The load hook of a 250 kg hoist takes sling rings up to 20 mm thick, carries 2,450 N (25% more in the test) and turns freely under load. From the middle of its bowl, on the vertical load line: the hook block's underside is at 68 mm with a 13 mm hole, a 51101 thrust bearing of 12 mm bore lies from 73 to 82, and an M12 nut, locked by a 3 mm cross pin at 90, reaches up to 93. A spring-loaded sheet latch, 12.4 mm wide inside, pivots on an M4 screw 11 mm toward the opening and 42 up, and shuts against the tip. It gets knocked and rained on; 2,000 are needed a year.

A hook must bend before it breaks, so it is drop forged in 42CrMo4, with the grain following the curve, then quenched and tempered.

The bowl is 40 mm across and the throat at least 23 with the latch open, so a 20 mm ring goes in. The back of the bowl is the hardest-worked section, with its middle 32 mm from the load line. I make it 24 mm deep and 19 thick: 2,450 N x 32 mm gives about 70 N/mm² as a straight beam, and some 95 at the inside of the curve. From there the section thins toward the tip, where the lever is short.

The shank is turned after forging: a shoulder 2 mm under the block, an 11.85 mm journal for the bearing, then M12, which at 84 mm² carries 29 N/mm². The latch's boss is milled to 12 mm, with a slot for its spring.

The model, in CadQuery:

```python
"""Hook. About the middle of its bowl; the shank is M12."""

import math
import cadquery as cq

SIDES = (-1, 1)
FORGE_DRAFT = 7
STOCK = 1.5
BLOCK_TOP = -314
BLOCK_H = 61
BLOCK_FLOOR = 5
THRUST_Z, THRUST_H, HOOK_NUT_H = BLOCK_TOP - BLOCK_H + BLOCK_FLOOR, 9, 11  # bearing 51101
BOWL_Z = -443
HOOK_ROWS = [  # outer edge, inner edge and thickness, about the middle of the 40 bowl
    ((-11.6, 63), (11.6, 63), 23.2), ((-12, 52), (11, 49), 20), ((-15, 41), (6, 35), 17), ((-23, 33), (-1.5, 23.5), 17),
    ((-34, 25.5), (-11, 15), 18), ((-42, 13), (-18, 8), 19), ((-44, -2), (-20, -1), 19), ((-40, -20), (-18, -9), 19),
    ((-29, -34.5), (-12.5, -15.5), 19), ((-14, -41.5), (-6, -19), 19), ((1, -42.5), (0.5, -20), 18), ((16, -37.5), (8, -18.5), 17),
    ((28, -26.5), (14.5, -14), 15), ((33.5, -13), (19, -7), 13), ((35.5, -1), (21.5, 2.5), 11), ((38.5, 8), (27, 10.5), 10),
    ((40.5, 13.5), (32, 17), 8.5), ((40.5, 17.5), (34.5, 20), 6), ((39, 20), (37.5, 20.5), 1.5)]
LATCH_PIVOT = (11, 42)
LATCH_BOSS = 12


def polar(radius, angle):
    return radius * math.cos(math.radians(angle)), radius * math.sin(math.radians(angle))


def turn(*profile):
    """Revolves a profile of (diameter, z) or (diameter, z, corner radius) about z."""
    points = [(d / 2, z) for d, z, *_ in profile]
    flat = cq.Sketch().polygon(points + points[:1])
    for d, z, *radius in profile:
        if radius:
            corner = cq.selectors.NearestToPointSelector((d / 2, z, 0))
            flat = flat.reset().vertices(corner).fillet(radius[0])
    return cq.Workplane("XZ").placeSketch(flat.reset()).revolve(360, (0, 0, 0), (0, 1, 0))


def hook_section(outer, inner, thick):
    outer, inner = cq.Vector(outer[0], 0, outer[1]), cq.Vector(inner[0], 0, inner[1])
    half = (inner - outer) * 0.5
    fuller = lambda v: math.copysign(abs(v) ** 0.8, v)
    points = [outer + half + half * fuller(u) + cq.Vector(0, thick / 2 * fuller(v), 0)
              for u, v in (polar(1, 30 * k) for k in range(12))]
    return cq.Wire.assembleEdges([cq.Edge.makeSpline(points, periodic=True, parameters=list(range(13)))])


HOOK_SHOULDER, HOOK_NUT_Z, HOOK_SHANK, HOOK_JOURNAL, HOOK_COLLAR = BLOCK_TOP - BLOCK_H - 2 - BOWL_Z, THRUST_Z + THRUST_H - BOWL_Z, 12, 11.85, 25
HOOK_PIN_Z = HOOK_NUT_Z + HOOK_NUT_H - 3
LATCH_SPOT, SPRING_SLOT = 20, ((LATCH_PIVOT[0] + 11.2, LATCH_PIVOT[1] - 3), 32, 4)  # the slot for the latch's spring: centre, diameter and width of its cutter


def hook_forging():
    x, z = LATCH_PIVOT
    shoulder, top, shank = HOOK_SHOULDER + STOCK, HOOK_NUT_Z + HOOK_NUT_H + STOCK, HOOK_SHANK + 2 * STOCK
    bowl = cq.Workplane(obj=cq.Solid.makeLoft([hook_section(*row) for row in HOOK_ROWS]))
    stem = turn((0, 52), (19, 52), (HOOK_COLLAR - 0.5, 61, 12), (HOOK_COLLAR, shoulder, 1.5),
                (shank, shoulder + 1, 3), (shank, top, 1.5), (0, top + 1))
    latch_boss = (
        cq.Workplane("XZ")
        .center(x - 5, z)
        .slot2D(22.2, 12.2)
        .extrude(LATCH_BOSS / 2 + 1, both=True, taper=FORGE_DRAFT - 2)
    )
    return bowl.union(stem).union(latch_boss)


(x, z), top, (centre, cutter, width) = LATCH_PIVOT, HOOK_NUT_Z + HOOK_NUT_H, SPRING_SLOT

result = hook_forging().cut(
    turn((30, top + 5), (0, top + 5), (0, top), (HOOK_SHANK - 2, top), (HOOK_SHANK, top - 1),
         (HOOK_SHANK, HOOK_NUT_Z), (HOOK_JOURNAL, HOOK_NUT_Z), (HOOK_JOURNAL, HOOK_SHOULDER + 2),
         (HOOK_SHANK, HOOK_SHOULDER + 2), (HOOK_SHANK, HOOK_SHOULDER, 1), (30, HOOK_SHOULDER))
)
for s in SIDES:
    result = result.cut(
        cq.Workplane("XZ", origin=(x, s * LATCH_BOSS / 2, z)).circle(LATCH_SPOT / 2).extrude(-s * 8)
    )
result = (
    result
    .cut(cq.Workplane("XZ").center(*centre).circle(cutter / 2).extrude(width / 2, both=True))
    .cut(cq.Workplane("XZ").center(x, z).circle(4.1 / 2).extrude(LATCH_BOSS / 2, both=True))
    .cut(cq.Workplane("XZ").center(0, HOOK_PIN_Z).circle(3 / 2).extrude(HOOK_SHANK / 2, both=True))
)
```
